- Drives a robot's tool flange: runs from a motor behind the elbow, inside another tube, to a gear in the wrist.
- Datum: the motor's flange face; forward is positive.
- Motor: a bore with two flats 15 mm apart from −40 to 0, then a clamping hub of 17.01 mm bore to 18 mm.
- Surrounding tube: 22.75 mm bore.
- Steady bearing, 17 mm bore, already fitted in that tube at 948 to 952 mm; the shaft is pushed through it from behind.
- A lip seal for a 17 mm shaft runs on it at 1,128 to 1,136 mm.
- Spline end: shoulder at 1,246.5 mm, spigot 11.03 × 32 mm; the gear beyond has its bearing at about 1,287 mm.
- 13 N m at peak, 2,900 rpm continuously.
- 1,000 a year.

Whirling is the danger, not torque. From the hub to the steady bearing the shaft spans 932 mm. Clamped at one end and pinned at the other, a tube of 17.4 / 10.66 mm whirls at about 4,500 rpm. A solid bar of that diameter would manage only 3,800, so I use drawn 42CrMo4 tube, sawn to 1,286.5 mm and ground.

Everything ahead of the long span must pass the 17 mm bearing from behind, so the diameters fall toward the front:

- 17 mm to 20 mm past the flange, for the hub;
- 17.4 mm to 942 mm, for stiffness;
- 16.99 mm to 958 mm, the seat in the steady bearing, with room to slide;
- 16.94 mm to the front, where the seal runs.

At the rear, 40 mm of flats 14.92 mm apart carry the torque. The front is bored to 11 mm for the spline end. The wall there is 3 mm and sees 17 MPa of shear at 13 N m. The spigot, pressed in 0.03 mm oversize, loads it far more: about 410 MPa of hoop tension, or 510 MPa combined with the pressure on the bore. So the tube must be quenched and tempered; it then yields at 750 MPa or more, and holds.

The model, in CadQuery:

```python
"""A6 drive shaft. z = 0 is its rear end, 40 mm behind the motor's flange face; +z is forward."""

import cadquery as cq

FIT = 0.04
SNUG = 0.01
MOTOR_HOLLOW = 40
CLAMP_HUB = 18
ARM_BACK = -240
A6_CROSS = 1000.5  # where the wrist's cross shaft meets this shaft's axis
MITRE_TOE = 22
MITRE_END = 53
SHAFT_D = 17
INNER_BORE = 10.66
FLAT = 1
END_FLOAT = 2  # the long shafts are held at the rear, and slide in splines at the front
INNER_X = (ARM_BACK - MOTOR_HOLLOW, A6_CROSS + MITRE_END - END_FLOAT)
A6_STEADY_X = 708
STEADY_SEAT = (A6_STEADY_X - 6, A6_STEADY_X + 10)

FLAT_R = (SHAFT_D - 2 * FIT) / 2 - FLAT  # how far the flats lie from the axis

GEAR_SEAT = MITRE_END - MITRE_TOE
deep, long = GROUND_LEAD = (0.2, 1.5)  # the leads are deep and long
END_SEAT = 11
SPIGOT_L = 32
END_NECK = 14

start = INNER_X[0]
length = INNER_X[1] - GEAR_SEAT - END_NECK - start
hub_end = ARM_BACK + CLAMP_HUB + 2 - start
steady_start, steady_end = (x - start for x in STEADY_SEAT)
seat_start = length - SPIGOT_L - 2

first, body, steady, last = SHAFT_D / 2, 17.4 / 2, (SHAFT_D - SNUG) / 2, (SHAFT_D - 0.06) / 2
bore, seat = INNER_BORE / 2, END_SEAT / 2

# The outer side of the half section, with lead-ins
shaft_side = [
    (first - deep, 0),
    (first, long),
    (first, hub_end),
    (body, hub_end),
    (body, steady_start),
    (steady, steady_start),
    (steady, steady_end),
    (last, steady_end),
    (last, length - long),
    (last - deep, length),
]

# The inner side: a lead-in, and the seat of the spline end
shaft_inside = [
    (bore + 0.4, 0),
    (bore, 2),
    (bore, seat_start),
    (seat, seat_start),
    (seat, length),
]

shaft = (
    cq.Workplane("XZ")
    .polyline(shaft_side + shaft_inside[::-1])
    .close()
    .revolve(360, (0, 0, 0), (0, 1, 0))
)

# Two driving flats
flats = (
    cq.Workplane("XY")
    .pushPoints([(0, FLAT_R + SHAFT_D / 2), (0, -FLAT_R - SHAFT_D / 2)])
    .rect(2 * SHAFT_D, SHAFT_D)
    .extrude(MOTOR_HOLLOW)
)

result = shaft.cut(flats)
```
